This pinion turns a steered wheel through a spur gear with 88 teeth of module 2, 20° pressure angle and a 20 mm face. The centres are 110 mm apart. The gear's teeth are thinned by 0.125 mm, and we want 0.25 mm of backlash in all.

Take heights from the gear's lower face. The gearmotor's shaft comes down from above, 16 mm in diameter, with a shoulder at 22.5 mm and its end at 1.7 mm. Its key is 5 mm wide and stands 10 mm from the axis. A screw and a washer at the shaft's end pull the pinion against the shoulder.

The motor gives 40 N m lasting and 75 N m at peak, in both directions, at up to 60 rpm. Some gypsum dust gets past the guard. Quantity: 180 a year.

Centres of 110 mm at module 2 leave 22 teeth, a 4:1 step. The tooth force is 75 / 0.022 = 3.4 kN at peak.

The pinion is 21 mm long, 0.2 mm more than the shaft's seat, so the washer clamps the pinion and doesn't bottom on the shaft. It lies from 1.5 to 22.5 mm, and 18.5 mm of its face meets the gear. Bending at the tooth root is about 3,400 / (18.5 × 2 × 0.33) = 280 MPa at peak and half that in lasting use. That calls for hardened steel: C45, turned, hobbed, then hardened and blackened.

The 16 mm bore has a broached keyway, 5 mm wide and 10.3 mm from the axis, which leaves 0.3 mm over the key. From there to the tooth roots 9.2 mm of steel remains, so the keyway doesn't weaken the rim. The teeth are thinned by 0.125 mm for their half of the backlash. Plain ends, with no hub, let the hob run straight through.

CAD program (build123d, mm):

```python
"""Steering pinion. Keyed to the gearhead's shaft: DIN 6885 key, 5 wide.
z = 0 is its lower end, 1.5 above the gear's lower face; z runs up."""

import math
from build123d import *

MODULE = 2
PINION_TEETH = 22
GEAR_W = 20
BACKLASH = 0.25
UP = (Align.CENTER, Align.CENTER, Align.MIN)


def polar(r, angle):
    return r * math.cos(math.radians(angle)), r * math.sin(math.radians(angle))


def level(z):
    return Plane.XY.offset(z)


def rod(d, z0, z1, at=Location(), mode=Mode.ADD):
    with Locations(at * Pos(0, 0, z0)):
        Cylinder(d / 2, z1 - z0, align=UP, mode=mode)


def bore(d, z0, z1, at=Location()):
    rod(d, z0, z1, at, Mode.SUBTRACT)


def block(x, y, z, at=Location(), mode=Mode.ADD):
    with Locations(at * Pos(min(x), min(y), min(z))):
        Box(*(abs(b - a) for a, b in (x, y, z)), align=Align.MIN, mode=mode)


def gear_outline(teeth, plane):
    """Involute teeth, 20 degrees, with a tooth on +x."""
    pitch_r, pressure = MODULE * teeth / 2, math.radians(20)
    base, tip, root = pitch_r * math.cos(pressure), pitch_r + MODULE, pitch_r - 1.25 * MODULE
    involute = lambda a: math.tan(a) - a
    half = lambda r: math.degrees((math.pi * MODULE - BACKLASH) / 4 / pitch_r + involute(pressure) - involute(math.acos(min(base / r, 1))))
    foot, edges = max(base, root), []
    for k in range(teeth):
        a, step = k * 360 / teeth, 360 / teeth
        for side in (-1, 1):
            edges.append(Edge.make_three_point_arc(*(polar(r, a + side * half(r)) for r in (foot, (foot + tip) / 2, tip))))
            if foot > root:
                edges.append(Edge.make_line(*(polar(r, a + side * half(r)) for r in (root, foot))))
        edges.append(Edge.make_line(polar(tip, a - half(tip)), polar(tip, a + half(tip))))
        edges.append(Edge.make_line(polar(root, a + half(root)), polar(root, a + step - half(root))))
    face = Face(Wire.combine(edges)[0])
    return plane * (face if face.normal_at().Z > 0 else -face)


with BuildPart() as pinion:
    extrude(gear_outline(PINION_TEETH, level(0)), GEAR_W + 1)
    bore(16, 0, GEAR_W + 1)
    block((0, 10.3), (-2.5, 2.5), (0, GEAR_W + 1), mode=Mode.SUBTRACT)

result = pinion.part
```
